Two folding propeller blades swing on posts that stand on a small hub. Your part closes the hub from above and keeps the blades on, at up to 15,000 rpm.

Take the top of the posts as z 0 and the rotor's axis as centre. The posts are 3 mm thick, at x ±5, each with a 1.1 mm pilot bore for a 1.4 mm screw with a 2.7 × 1.16 mm head. A 2 mm motor shaft comes up through the centre to z 1.6. The blades' eyes are 6.6 mm across and 2.0 thick, in a gap of 2.2 under your part, and must stay free to turn.

Each blade pulls outward with 67 N and lifts 0.9 N. With the arm folded, the aircraft's body passes at z 3.2. We make 200,000 a year.

At 15,000 rpm balance comes first, so the cap is symmetrical about the shaft: a slot shape, 16.6 × 6.6 mm, which just covers both eyes. It bears on the posts and not on the blades, so tight screws leave the blades free.

The blades' lift is small, but their outward pull tries to lean the posts apart. The cap ties the post tops together through the screws, and glass-filled PA6 gives it the stiffness for that.

Thickness is 1.8 mm. The screw heads sink into 3 mm pockets over a 0.9 mm floor and end at z 2.1, which clears the body at 3.2. The shaft passes through a 2.1 mm hole, so it also centres the cap, and ends just below the top, in a shallow recess.

The upper edge is rounded by 0.6 mm. Everything draws straight up or down, so a two-plate mould will do.

The model, in build123d:

```python
"""Hub cap."""

import math
from build123d import *

SIDES = (1, -1)
ST14 = (1.4, 2.7, 1.16, 1.1, 1.6)
SHANK, HEAD, HEAD_H, PILOT, CLEAR = range(5)
SHAFT_D = 2
BLADE_PIVOT = 5
HUB_END_R = 3.5
HUB_CAP_H = 1.8
HUB_FLOOR = 0.9
SHAFT_PLAY = 0.1
SHAFT_RECESS = (4.6, 3, 0.5)
BLADE_POSTS = [(side * BLADE_PIVOT, 0) for side in SIDES]
CUT = Mode.SUBTRACT
ASIDE = Mode.PRIVATE


def pegs(places, d, z0, z1, draft=0, mode=Mode.ADD, on=Plane.XY):
    """Round bosses or holes of diameter d at level z0, which draft narrows toward z1."""
    tip, way = d / 2 - abs(z1 - z0) * math.tan(math.radians(draft)), on.z_dir * math.copysign(1, z1 - z0)
    seats = [Plane(on.from_local_coords((*p, z0)), z_dir=way) for p in places]
    solids = [Solid.make_cone(d / 2, tip, abs(z1 - z0), s) if draft else Solid.make_cylinder(d / 2, abs(z1 - z0), s) for s in seats]
    return solids if mode == ASIDE else add(solids, mode=mode)


with BuildPart() as p:
    with BuildSketch():
        SlotCenterToCenter(2 * BLADE_PIVOT, 2 * HUB_END_R - 0.4)
    extrude(amount=HUB_CAP_H)
    fillet(p.faces().sort_by(Axis.Z)[-1].edges(), 0.6)
    with BuildSketch(Plane.XY.offset(HUB_CAP_H)):
        SlotOverall(*SHAFT_RECESS[:2], rotation=90)
    extrude(amount=-SHAFT_RECESS[2], mode=CUT)
    pegs(BLADE_POSTS, ST14[HEAD] + 0.3, HUB_CAP_H, HUB_FLOOR, mode=CUT)
    pegs(BLADE_POSTS, ST14[CLEAR], 0, HUB_CAP_H, mode=CUT)
    pegs([(0, 0)], SHAFT_D + SHAFT_PLAY, 0, HUB_CAP_H, mode=CUT)

result = p.part
```
